A thumb-operated stud has to lift a spring-loaded pawl out of a cutter's teeth, and the two are some 37 mm apart. Design the link between them. It turns on a fixed 8.4 mm spacer, which is the datum.

The pawl's 3 mm peg is at (-4.8, 7.6) and must be pushed toward +x. The 3.4 mm stud rests at (-3.0, -29.6). It swings on a 13 mm radius about (-16, -30.2), 23° up to release and 14° down to latch the handles. When the thumb lets go, the pawl's spring, acting through your part, must bring the stud back to rest from either side.

All of this happens in a pocket 1.7 mm deep, under other moving parts. The stud presses with about 10 N, or some 80 N when the pawl is under load. Greased, outdoor use, 10,000 a year.

The depth calls for a flat part, so I pierce and blank it from 1.5 mm C45 sheet, which leaves 0.2 mm of freedom.

The stud lies in a vee at the lower end. Whichever way the stud swings, it rides up one flank and pushes the lever the same way round, so the spring's return force always drives it back to the bottom of the vee. A short finger at the upper end pushes the peg. Square to the contacts the arms are about 28 and 9 mm, so 10 N from the stud gives about 31 N at the peg.

The hole is 8.5 mm, for a running fit. The web round it is at least 1.7 mm wide, more than the sheet's thickness, so that it blanks cleanly. Stud and peg both rub on narrow edges, hence hardening to 45 HRC, then blackening.

The part in CadQuery (millimetres):

```python
"""Release lever."""

import math

import cadquery as cq

SHEET = 1.5
SLEEVE_D = 8.5
RELEASE_LEVER = [(6.3, -2.5, 6), (6.3, 8.5, 6), (-4.3, 4.9, 1.5), (-7.4, 8.2, 0.8), (-9.8, 6, 0.8), (-6.5, -1, 10), (-7.6, -34.8, 1.5),
                 (-0.9, -34.8, 0.8), (-5.05, -29.9, 1), (-1.6, -22.6, 3)]


def outline(corners):
    """A closed outline from corners with their radii."""
    points = [cq.Vector(x, y) for x, y, _ in corners]
    sketch = cq.Workplane("XY")
    for i, (x, y, radius) in enumerate(corners):
        corner = points[i]
        back = (points[i - 1] - corner).normalized()
        ahead = (points[(i + 1) % len(points)] - corner).normalized()
        half = back.getAngle(ahead) / 2
        setback = radius / math.tan(half)
        start = corner + back * setback
        middle = corner + (back + ahead).normalized() * (radius / math.sin(half) - radius)
        end = corner + ahead * setback
        sketch = sketch.moveTo(start.x, start.y) if i == 0 else sketch.lineTo(start.x, start.y)
        sketch = sketch.threePointArc((middle.x, middle.y), (end.x, end.y))
    return sketch.close()


lever = outline(RELEASE_LEVER).moveTo(0, 0).circle(SLEEVE_D / 2).extrude(SHEET)

result = lever
```
